- Gathers the loose things at a racing drone's tail: four capacitors, a video aerial and the battery leads.
- Datum: on the floor plate, midway between two upright 5 mm posts at y = ±13; x forward. Posts and ceiling are 28 mm high; the posts are knurled over their middle 18 mm. The part slides on from above, by hand, before the ceiling is fitted.
- Capacitors: up to 10.5 mm in diameter, 20 mm long, bedded in silicone. Their leads face forward to power pads at x = 50; the vents at the other end stay free.
- Aerial: stem 4.4 mm, 7 g, 150 mm long. It starts at x = 3, z = 8.6 and leans back, rising 17 degrees.
- Battery leads: 4 mm wires at y = ±3.6, one pair at z = 7.9, one at 14.4. Pulls on the plugs must not reach the solder. The lower pair leaves over the floor's sharp edge at x = -5.
- Propeller tips pass at y = ±24.5.
- 100 a year.

Four tubes, a leaning socket and two sleeves in one light part suit nylon powder printing, which needs no supports or tool. The material is PA12.

The sleeves are 27.6 mm high, 0.4 mm less than the posts. They touch only on a 3.5 mm land at each end, reamed to 4.9 mm; between the lands the bore is 6.6 mm. A 1.3 mm slit lets them spring on by hand.

Capacitors lie lengthwise, two on each side, one above the other, in 10.7 mm seats with 1.1 mm walls. A cone behind each seat gives the vent room to open. Alone it would be a closed pocket: the can and its silicone shut its mouth, and the gas couldn't get out. So a 2 mm hole at x = 6.5 leads from each cone to the holder's outer side. Silicone must be kept out of both: it goes on the can, not in the seat, and leaves the can's rear 5 mm bare. The holder is 39 mm wide, which leaves 5 mm to the propeller tips.

The aerial slides into a slit tube 27 mm long, reamed 0.1 mm under the stem.

A 2.4 mm shelf fits between the two pairs of leads, with slots for a cable tie, so pulls go into the posts. A rounded saddle hooks over the floor's rear edge and keeps the lower leads off it.

CAD program (CadQuery, mm):

```python
"""Tail holder. Slides onto the rear standoffs and carries four capacitors and the video aerial; the origin lies on the middle plate between them."""

import cadquery as cq

LEAD_IN = 0.5
ARM_T = 5
PLATE_T = 2
BODY_W = 37
TAIL = -79
STANDOFF_D = 5
STANDOFF_L = 28
RAIL_Y = 13
TAIL_POST_X = -74
FLOOR_Z = ARM_T + PLATE_T
SLEEVE_D = 9
SLEEVE_BORE = 6.6
SLEEVE_LAND = 3.5
GRIP, SLIT, PRINT_PLAY = 0.1, 1.3, 0.4
CAPACITOR_D = 10
CAPACITOR_X = -65
CAPACITOR_Z = (13.7, 26.3)
CRADLE_WALL = 1.1
CRADLE_END = -46
CAPACITOR_SEAT = 10.7  # takes a can at its largest, 10.5 over the sleeve, in a bed of silicone
VENT_HOLE = 2  # lets a vent's gas out; keep it and the cone free of silicone
AERIAL_X = -71
AERIAL_Z = 15.6
AERIAL_RISE = 17
AERIAL_D = 4.4
AERIAL_TUBE_D = 7
AERIAL_TUBE_L = 27
BRIDGE_Z = 17.5
BRIDGE_H = 9
RELIEF_X, RELIEF_L, RELIEF_T, TIE_W, TIE_T = -49.5, 6, 2.4, 2.5, 1  # the shelf that the battery leads are tied to
SADDLE_T, SADDLE_R, SADDLE_W = 1, 3.5, 19  # keeps the lower battery lead off the middle plate's edge
BOARD_T = 1.6
GROMMET_H = 6.5
PRESS_NUT_H = 1.5
BOARD_Z = [FLOOR_Z + PRESS_NUT_H + (k + 0.5) * GROMMET_H for k in range(3)]  # lower and upper speed controller, flight controller
POWER_PAD_Y = 3.6
POWER_D = 4
POWER_Z = [z + BOARD_T / 2 + 0.3 + POWER_D / 2 for z in BOARD_Z[:2]]  # the lower and the upper battery lead
RELIEF_Z, RELIEF_W = sum(POWER_Z) / 2, 2 * POWER_PAD_Y + POWER_D


def turned(*profile):
    """A round piece about z, from its half section (radius, z)."""
    return cq.Workplane("XZ").polyline(profile).close().revolve(360, (0, 0, 0), (0, 1, 0))


TAIL_TUBE = cq.Location((AERIAL_X - TAIL_POST_X, 0, AERIAL_Z - FLOOR_Z), (0, AERIAL_RISE - 90, 0))


def make_seat(d, length):
    """The room of a seat that grips a diameter d, led in at both ends."""
    r = (d - GRIP) / 2
    return turned((0, 0), (r + LEAD_IN, 0), (r, LEAD_IN), (r, length - LEAD_IN), (r + LEAD_IN, length), (0, length))


low, high = (z - FLOOR_Z for z in CAPACITOR_Z)
start, end, edge = CAPACITOR_X - TAIL_POST_X, CRADLE_END - TAIL_POST_X, TAIL - TAIL_POST_X - PRINT_PLAY
bore, cup, height = CAPACITOR_SEAT / 2, CAPACITOR_SEAT / 2 + CRADLE_WALL, STANDOFF_L - PRINT_PLAY
cans = [(0, y, z) for y in (-RAIL_Y, RAIL_Y) for z in (low, high)]
posts = [(0, RAIL_Y), (0, -RAIL_Y)]
land, aerial = make_seat(STANDOFF_D, SLEEVE_LAND), (AERIAL_D - GRIP) / 2

shell = turned(
    (0, 1), (SLEEVE_D / 2 - 1.3, 1), (cup, start - 2), (cup, end - LEAD_IN), (cup - LEAD_IN / 2, end), (0, end)
).rotate((0, 0, 0), (0, 1, 0), 90)
# its cone gives a can's vent room to open
room = turned(
    (0, start - 3), (CAPACITOR_D / 2 - 1, start), (bore, start), (bore, end - LEAD_IN), (bore + LEAD_IN / 2, end), (0, end)
).rotate((0, 0, 0), (0, 1, 0), 90)

# the cradles, joined in pairs by a web and opened at the sides
half = [(1, SLEEVE_D / 2 - 1.8), (start - 2, cup - 1.3), (end, cup - 1.3)]
web = (
    cq.Workplane("XY", origin=(0, 0, low))
    .polyline(half + [(x, -y) for x, y in reversed(half)])
    .close()
    .extrude(high - low)
)
holder = web.translate((0, RAIL_Y, 0)).union(web.translate((0, -RAIL_Y, 0)))
for can in cans:
    holder = holder.union(shell.translate(can))
windows = (
    cq.Workplane("XY")
    .pushPoints([((start + end) / 2 - 2, 0, z) for z in (low, high)])
    .box(end - start - 4, 2 * BODY_W, CAPACITOR_D - 1.4)
    .edges("|Y")
    .fillet(3)
)
holder = holder.cut(windows)

# the sleeves and the bridge between them
sleeves = cq.Workplane("XY").pushPoints(posts).circle(SLEEVE_D / 2).extrude(height)
bridge = cq.Workplane("XY", origin=(0, 0, BRIDGE_Z - FLOOR_Z)).box(SLEEVE_D - 3, 2 * RAIL_Y, BRIDGE_H)
holder = holder.union(sleeves).union(bridge)

saddle = (
    cq.Workplane("XZ")
    .moveTo(2, 0)
    .lineTo(2, SADDLE_T - 0.5)
    .tangentArcPoint((-0.5, 0.5))
    .lineTo(edge, SADDLE_T)
    .tangentArcPoint((-SADDLE_R, SADDLE_T - SADDLE_R - SADDLE_T))
    .lineTo(edge - SADDLE_R, -PLATE_T - 1)
    .tangentArcPoint((1, -1))
    .lineTo(edge, -PLATE_T - 2)
    .lineTo(edge, 0)
    .close()
    .extrude(SADDLE_W / 2, both=True)
)
relief = (
    cq.Workplane("XY", origin=(RELIEF_X - TAIL_POST_X, 0, RELIEF_Z - FLOOR_Z))
    .rect(RELIEF_L, 2 * (RAIL_Y - bore) + 2)
    .rarray(1, RELIEF_W + TIE_T, 1, 2)
    .rect(TIE_W + 2 * PRINT_PLAY, TIE_T + 2 * PRINT_PLAY)
    .extrude(RELIEF_T / 2, both=True)
)
holder = holder.union(saddle).union(relief)

for can in cans:
    holder = holder.cut(room.translate(can))
for side in (-1, 1):  # from each cone's tip to the outer side
    vents = (
        cq.Workplane("XZ", origin=(0, side * (RAIL_Y - 1), 0))
        .pushPoints([(start - 2.5, low), (start - 2.5, high)])
        .circle(VENT_HOLE / 2)
        .extrude(-side * 2 * cup)
    )
    holder = holder.cut(vents)

# the aerial's tube
tube = cq.Workplane(cq.Plane(TAIL_TUBE)).circle(AERIAL_TUBE_D / 2).extrude(AERIAL_TUBE_L)
tube_bore = turned(
    (0, -1.5 * AERIAL_TUBE_L),
    (aerial, -1.5 * AERIAL_TUBE_L),
    (aerial, AERIAL_TUBE_L - LEAD_IN),
    (aerial + LEAD_IN, AERIAL_TUBE_L),
    (0, AERIAL_TUBE_L),
)
tube_slit = (
    cq.Workplane(cq.Plane(TAIL_TUBE))
    .center(-AERIAL_TUBE_D / 2, 0)
    .rect(AERIAL_TUBE_D, SLIT)
    .extrude(1.5 * AERIAL_TUBE_L, both=True)
)
holder = holder.union(tube).cut(tube_bore.val().moved(TAIL_TUBE)).cut(tube_slit)

# a short land at each end grips the standoff beyond its knurl
for x, y in posts:
    for z in (0, height - SLEEVE_LAND):
        holder = holder.cut(land.translate((x, y, z)))
sleeve_bores = (
    cq.Workplane("XY", origin=(0, 0, SLEEVE_LAND))
    .pushPoints(posts)
    .circle(SLEEVE_BORE / 2)
    .extrude(height - 2 * SLEEVE_LAND)
)
sleeve_slits = (
    cq.Workplane("XY")
    .pushPoints([(x - SLEEVE_D / 2, y) for x, y in posts])
    .rect(SLEEVE_D, SLIT)
    .extrude(height)
)
holder = holder.cut(sleeve_bores).cut(sleeve_slits)

result = holder
```
